- Job: hold a thin mast upright on the deck of a small camera aircraft. The mast carries a satellite receiver and compass.
- Mast: carbon rod, 4 mm across and 132 mm long, joined for good.
- Deck: flat sheet, 2.4 mm thick, with a 3.2 mm hole on the mast's axis. Both faces can be reached during assembly.
- The foot must come off the deck with hand tools. The aircraft uses M3 nuts 2.4 mm high and washers 0.5 mm thick.
- Load: a 2 N sideways push, 144 mm above the deck's top face.
- No magnetic material, because of the compass.
- Outdoors, dry, with steady vibration from the rotors.
- 100 a year.

A round socket above and a thread below share one axis, so the foot is turned from aluminium 6061 bar, which is also non-magnetic.

The socket is 4.1 mm across and 6.5 mm deep. That leaves a thin, even glue gap and holds the rod over 1.6 diameters. The body is 6 mm across, with a wall of 0.95 mm.

An M3 stud 6 mm long passes the deck, washer and nut, 5.3 mm together, and shows 0.7 mm beyond. A relief 2.3 mm across and 1.3 mm long ends the thread inside the deck's thickness, so the shoulder sits flat.

With the nut tight, the shoulder takes the push. 2 N × 144 mm, tipping about its rim 3 mm from the axis, asks 96 N of the stud. Over the 4.15 mm² relief that is 23 MPa. A loose nut would put the relief in bending, so the nut gets threadlocker.

A foot that is round all over can't be relied on to come off the deck: no spanner can keep it from turning with the locked nut, and holding it by the mast would strain the glue. So it has two milled flats, 5.5 mm across and 4 mm high from the shoulder, which take the same size of spanner as the nut. They leave 0.7 mm of wall beside the socket. Tipping over a flat, 2.75 mm from the axis, asks 105 N of the stud, or 25 MPa.

The part in CadQuery (millimetres):

```python
"""Mast foot."""

import cadquery as cq

EDGE = 0.3  # chamfers and lead-ins of turned pieces
MAST_BORE = 4.1
FOOT_D, FOOT_H, FOOT_SOCKET, FOOT_STUD = 6, 9, 6.5, 6
FOOT_TIP, FOOT_RELIEF = 0.4, (2.3, 1.3)  # M3 stud
FOOT_FLATS, FOOT_FLATS_H = 5.5, 4  # for a spanner of the nut's size


def half_section(points):
    """A section for a revolve about z, through points (diameter, z)."""
    return cq.Workplane("XZ").polyline([(d / 2, z) for d, z in points]).close()


floor, (relief_d, relief_w) = FOOT_H - FOOT_SOCKET, FOOT_RELIEF
foot = half_section([(0, -FOOT_STUD), (3 - 2 * FOOT_TIP, -FOOT_STUD), (3, FOOT_TIP - FOOT_STUD), (3, -relief_w), (relief_d, -relief_w), (relief_d, 0), (FOOT_D, 0),
                     (FOOT_D, FOOT_H - EDGE), (FOOT_D - 2 * EDGE, FOOT_H), (MAST_BORE, FOOT_H), (MAST_BORE, floor), (0, floor)]).revolve(360, (0, 0, 0), (0, 1, 0))
flats = (
    cq.Workplane("XY")
    .rarray(FOOT_D, FOOT_FLATS + FOOT_D, 1, 2)
    .rect(FOOT_D, FOOT_D)
    .extrude(FOOT_FLATS_H)
)

result = foot.cut(flats)
```
